- Left end of a 480 mm high bench machine. It joins the panels, stands on the bench and is the visible side.
- Datum: inner face; y runs back from the front, z up from the bench.
- Flanges with 4.5 mm holes meet it at (y, z): floor (55, 270, 390; 35), deck (58, 215; 152), back wall (311; 215, 335, 440), top (160, 330, 390; 464), beam (331; 60, 100, 138).
- A gas-strut spacer with a 6 mm long M4 stud sits at (290, 450); the strut pushes with about 100 N.
- The floor's underside is at z = 22; air and a drain pipe pass below it.
- A hood cheek closes 2 mm inboard. Its rear edge runs (20, 167), (140, 414), (140, 469); overlap it by 10 mm or more.
- Carries half of 83 kg. At most 6 kg itself.
- No fastener may show outside. Indoor lab, wiped down. 200 a year.

Hidden fasteners mean threads that stop inside the plate. I use 10 mm 6061-T6: the fifteen M4 holes are threaded 7.7 mm deep and drilled to 8.8, which leaves 1.2 mm of skin. An 8 mm plate would be drilled through. The plate weighs about 4.8 kg; in steel it would be 14.

The outline is laser cut, and the threads and edges are milled. Two feet, each 38 mm long, leave a 22 mm high gap under the floor, with R10 at their roots.

The front edge is one arc of 575 mm radius from (4, 0) to (136, 480). It stays ahead of the cheek's rear edge by 13 mm at the closest, near the top, so the side has no open gap. The outer edge is rounded R2 for hands and for the powder coat, which leaves the threads bare.

The part in FreeCAD (millimetres):

```python
"""Left plate.

x = 0 is the middle of the machine: the inner face lies at x = -580, the outer face at x = -590.
y = 0 is the front of the hood; the plate's front arc bulges 5 mm ahead of it. z = 0 is the bench.
"""

import math

import FreeCAD as App
import Part
from FreeCAD import Vector

WIDTH, DEPTH, HEIGHT, END_T = 1180, 420, 480, 10
INNER = WIDTH / 2 - END_T
FLOOR = 22
EDGE_R = 2
HOOD_BACK = 140
ANCHOR_Y = 290
ANCHOR_Z = 450
THREAD_PITCH = {3: 0.5, 4: 0.7, 5: 0.8}
X = Vector(1, 0, 0)

# Screw places on the inner face, as (y, z)
BASE_FIX = [(55, 35), (270, 35), (390, 35)]
DECK_FIX = [(58, 152), (215, 152)]
WALL_FIX = [(311, 215), (311, 335), (311, 440)]
TOP_FIX = [(160, 464), (330, 464), (390, 464)]
BEAM_FIX = [(331, 60), (331, 100), (331, 138)]
ANCHORS = [(ANCHOR_Y, ANCHOR_Z)]


def drill(part, places, d, depth):
    return part.cut([Part.makeCylinder(d / 2, depth, Vector(-INNER, y, z), -X) for y, z in places])


def tap(part, places, d, depth, run_out=3):
    """Blind threads, drilled run_out pitches deeper."""
    part = drill(part, places, d, depth)
    return drill(part, places, d - THREAD_PITCH[d], depth + run_out * THREAD_PITCH[d])


def radius_arc(start, end, radius):
    """The shorter arc from start up to end, bulging toward the front."""
    chord = end - start
    sagitta = radius - math.sqrt(radius**2 - (chord.Length / 2) ** 2)
    middle = (start + end) * 0.5 + X.cross(chord).normalize() * sagitta
    return Part.Arc(start, middle, end).toShape()


def plate_blank():
    points = [
        Vector(-INNER, y, z)
        for y, z in [(4, 0), (42, 0), (42, FLOOR), (DEPTH - 38, FLOOR), (DEPTH - 38, 0), (DEPTH, 0), (DEPTH, HEIGHT), (HOOD_BACK - 4, HEIGHT)]
    ]
    outline = Part.Wire(Part.makePolygon(points).Edges + [radius_arc(points[0], points[-1], 575)])
    blank = Part.Face(outline).extrude(-X * END_T)

    corners = [e for e in blank.Edges if e.BoundBox.XLength > END_T / 2]
    blank = blank.makeFillet(4, [e for e in corners if abs(e.CenterOfMass.z - FLOOR) > 1])
    corners = [e for e in blank.Edges if e.BoundBox.XLength > END_T / 2]
    return blank.makeFillet(10, [e for e in corners if abs(e.CenterOfMass.z - FLOOR) < 1])


plate = plate_blank()
plate = plate.makeFillet(EDGE_R, [e for e in plate.Edges if e.CenterOfMass.x < -INNER - END_T + 0.1])
plate = tap(plate, BASE_FIX + DECK_FIX + WALL_FIX + TOP_FIX + BEAM_FIX + ANCHORS, 4, 7.7, 1.6)

result = plate
Part.show(result)
```
